We need the ring between the output bearing and the gear in a robot joint. It presses the bearing's outer ring home and keeps the gear's fixed spline concentric with it. Measure from the rear face of the bearing's outer ring, rearward.

- The bearing housing has a 55 mm bore and ends at 1.5 mm.
- A 0.2 mm shim, 51 to 54.9 mm across, lies on the outer ring and must be nipped by 0.03 mm.
- The spline's front face is at 20.5 mm. Its centring spigot is 55.99 mm across and reaches 1 mm forward.
- The gear's flexible cup, 50.1 mm across, turns inside in grease.
- The joint sits in a 70 mm bore.
- Nine M3 screws of grade 12.9 on a 62 mm circle run through and clamp the stack with about 3.9 kN each.

The peak torque of 107 N m passes through by friction. Quantity: 400 a year.

Two fits matter here, and both must share one axis. The ring is turned from 7075-T6 tube and then drilled.

In front, a spigot of 54.99 mm enters the housing with 0.01 mm of play. It is 1.33 mm long, so its face ends 0.17 mm from the bearing and nips the 0.2 mm shim by the 0.03 asked. Behind, a 56 mm bore takes the spline's spigot with the same play.

That bore leaves about 3 mm round the flexible cup. Near the front it narrows in a cone to 51 mm, which backs the thin lip that presses the shim.

The outside is 69.4 mm, so it slides into the 70 mm bore. Nine 3.4 mm holes leave 1.3 mm of metal inside and 2 mm outside. The screws' 35 kN on about 1240 mm² gives 28 MPa, which the alloy bears easily. Friction at 0.15 holds 35 × 0.15 × 31 = 163 N m, above the peak of 107.

The part in CadQuery (millimetres):

```python
"""Large clamp ring. Presses the bearing's outer ring home and centres the circular spline.

z = 0 is the seam between the joint's two links; the rear face of the bearing's outer ring lies at z = -9.5, and rearward is -z.
"""

import cadquery as cq

EDGE = 0.3  # lead-in on seats and spigots
CENTRED = 0.01  # play on the diameter of a pilot that centres a gear
CLEAR = {2: 2.4, 2.5: 2.9, 3: 3.4, 4: 4.5, 5: 5.5, 6: 6.6}

TIE = 3  # tie screws of grade 12.9 hold the stack together, and the circular spline against the peak torque
TIE_ANGLE = 0
SHIM, NIP = 0.2, 0.03  # a shim is picked for each ring of the output bearing, to nip it so much


class Size:
    """One of the three sizes of joint."""

    def __init__(self, d, bearing, bearing_back, spline, motor, ties):
        self.d = d  # diameter of the module and of the circular spline
        self.bearing = bearing  # crossed rollers: bore, outside, width
        self.bearing_back = bearing_back
        self.spline = spline  # circular spline: from the flexspline's boss to its back, width, bolt circle, pitch diameter
        self.motor = motor  # outside, stator bore, rotor bore, stack, rated torque
        self.ties = ties  # count, length

    housing_back = property(lambda s: s.bearing_back - 1.5)
    lip = property(lambda s: s.bearing[1] - 4)
    spline_front = property(lambda s: s.spline_back + s.spline[1])
    spline_back = property(lambda s: s.bearing_back - s.spline[0])
    pilot = property(lambda s: s.motor[0])
    body = property(lambda s: s.d - 0.6)  # behind its seat the module is slimmer


LARGE = Size(
    d=70,
    bearing=(30, 55, 10),
    bearing_back=-9.5,
    spline=(28, 7.5, 62, 50.8),
    motor=(56, 39, 28, 15, 0.75),
    ties=(9, 60),
)

s = LARGE

spigot, nip = (s.bearing[1] - CENTRED) / 2, s.bearing_back - SHIM + NIP
ring = (
    cq.Workplane("XZ")
    .polyline([
        (s.lip / 2, nip),
        (spigot, nip),
        (spigot, s.housing_back),
        (s.body / 2, s.housing_back),
        (s.body / 2, s.spline_front),
        (s.pilot / 2, s.spline_front),
        (s.pilot / 2, s.housing_back - 0.4 - (s.pilot - s.lip) / 4),
        (s.lip / 2, s.bearing_back - 1),
    ])
    .close()
    .revolve(360, (0, 0, 0), (0, 1, 0))
)

# both rims of the body, then the pilot's mouth and the spigot's
ring = ring.edges(cq.selectors.RadiusNthSelector(-1)).chamfer(EDGE)
ring = ring.faces("<Z").edges(cq.selectors.RadiusNthSelector(0)).chamfer(EDGE)
ring = ring.faces(">Z").edges(cq.selectors.RadiusNthSelector(-1)).chamfer(EDGE)

tie_holes = (
    cq.Workplane("XY", origin=(0, 0, s.spline_front))
    .polarArray(s.spline[2] / 2, TIE_ANGLE, 360, s.ties[0])
    .circle(CLEAR[TIE] / 2)
    .extrude(s.bearing_back - s.spline_front)
)

result = ring.cut(tie_holes)
```
